Above the chambers of a wafer dryer, one shelf carries the electrical gear. Depths are from the tower's front face at its foot, widths from the middle, right positive.

- Polypropylene side walls 444.6 mm apart, with grooves 3 mm deep and 13 mm high. The head panel's back is 206.6 mm deep.
- An upright divider, 12.7 mm thick, stands on the shelf with its left face at 66.
- Left of it a controller slides in from the front on a sled that ends 558.6 deep. One M5 x 16 screw through the 6.35 mm sled holds it, at -69, 544.6 deep.
- Right: a power box with M5 nuts in its base at 104.5 and 196.5, 467.7 and 602.7 deep.
- Two ribbon cables drop through, one at about 5, 571 deep, the other at about -10, 614 deep; their plugs are 69 mm wide. A 5.2 mm cable drops at 150.5, 325 deep. Other cables run down 700 deep.

Allow 15 kg in all. 150 a year.

Everything here is a flat surface with holes, so the shelf is routed from 12.7 mm polypropylene sheet, which welds into the walls' grooves. It is 450.6 mm wide, to fill them, and starts 1 mm behind the head panel. It ends at 680 mm, which leaves the cables 20 mm in which to turn down.

A groove 3 mm deep and 13 mm wide places the divider for welding. The controller's screw gets an M5 thread and reaches about 9.7 mm into it, nearly two diameters. The power box is screwed from below through 5.5 mm holes, so its nuts can stay inside it.

The ribbons drop through an opening of 100 x 88 mm, which their plugs pass too. It begins 3 mm behind the sled. The single cable has a 20 mm hole.

With all 147 N at mid-span the moment is 147 x 0.445 / 4 = 16.4 N m. Beside the opening 384 x 12.7 mm remain, and bear 1.6 MPa.

The model, in OpenSCAD:

```openscad
// Head shelf.

$fn = 96;
eps = 0.01;

WALL = 12.7; // polypropylene sheet
PANEL = 19.05;
THIN = 6.35;
WIDTH = 470;
BAY = 540;
TILT = 10;
DEPTH = 780;
SIDE_BACK = 700;
INNER = WIDTH / 2 - WALL;
DADO = 3; // floor, shelves, divider and top stand in grooves while they are welded
DADO_PLAY = 0.3;
HOUSED = INNER + DADO;
BROW_Y = 2 * BAY * sin(TILT);
HOOD_IN = DEPTH - THIN;
UTILITY_Y = HOOD_IN - 1;
KEYPAD_T = 1.5;
CONTROL_X = -69;
CONTROL_Y = BROW_Y + PANEL + KEYPAD_T + 0.5;
HEAD_FRONT = BROW_Y + PANEL;
DIVIDER_X = 66;
SLED_FIXING = [0, 336];
POWER_X = 150.5;
POWER_SCREWS = [for (y = [-305, -170], side = [-1, 1]) [side * 46, y]];
EMO_WAY = [POWER_X, 325]; // through the head shelf, for the emergency button's cable
RIBBON_WAY = [100, 88];
RIBBON_WAY_AT = [-5, 606];

module rounded_rectangle(size, radius) {
    offset(r = radius)
        square([size.x - 2 * radius, size.y - 2 * radius], center = true);
}

module through() {
    translate([0, 0, -WALL - eps])
        linear_extrude(WALL + 2 * eps)
            children();
}

module divider_groove() {
    translate([DIVIDER_X, 0, -DADO])
        cube([WALL + DADO_PLAY, SIDE_BACK, DADO + eps]);
}

difference() {
    translate([-HOUSED, HEAD_FRONT + 1, -WALL])
        cube([2 * HOUSED, SIDE_BACK - 20 - HEAD_FRONT - 1, WALL]);

    divider_groove();

    through() {
        translate([CONTROL_X, CONTROL_Y] + SLED_FIXING)
            circle(d = 5);
        for (p = POWER_SCREWS)
            translate([POWER_X, UTILITY_Y] + p)
                circle(d = 5.5);
        translate(EMO_WAY)
            circle(d = 20);
        translate(RIBBON_WAY_AT)
            rounded_rectangle(RIBBON_WAY, 6);
    }
}
```
